Please design the seal between a suction fan and the plastic tank wall it is screwed to. Datum: the fan's axis, where it meets the wall.

The wall has a 40 mm hole on the axis. The fan's face is flat from radius 19 to 66, and its three feet hold that face 4 mm off the wall. The feet are screwed down on a radius of 84 and reach inward to 75. With the hose blocked the fan pulls 12 kPa, and the wall between the screws then dishes away from the fan by an amount we don't know well. The air is damp and carries some detergent. The fan comes off for repair, so the seal should stay with it. We need 300 a year.

The gap is fixed at 4 mm, but the wall moves under suction, so the seal must follow it without pushing hard. Soft closed-cell EPDM foam does that, and stands damp and detergent; open-cell foam would leak and soak up water. The ring is 6 mm thick and is squeezed by a third, which gives 2 mm of spring-back while the foam is new. Foam that stays squeezed takes a set, and after some months may follow the wall by only 1 mm. How far the wall dishes at the ring is still to be measured, with the hose blocked. If it is more than 1 mm, the ring must be cut from 8 mm sheet, which is squeezed by half and keeps 2 mm after the same loss. That ring pushes about twice as hard and bends the wall further, so the dishing must be measured again with it in place. If it is then more than 2 mm, the tank wall must be stiffened round the fan.

Where it lies matters as much. The wall moves least near the screws, so the ring uses the outermost part of the fan's flat face: 132 mm outside, right at the flat's edge, and 104 mm inside. That gives a 14 mm wide land and keeps 9 mm clear of the feet. A ring close round the 40 mm hole would use less foam, but would sit where the wall pulls away furthest.

A steel-rule die cuts it from sheet. It is glued to the fan, and comes off with it.

The model, in CadQuery:

```python
"""Fan gasket."""

import cadquery as cq

GASKET_T = 6

gasket = cq.Workplane("XY").circle(66).circle(52).extrude(GASKET_T)

result = gasket
```
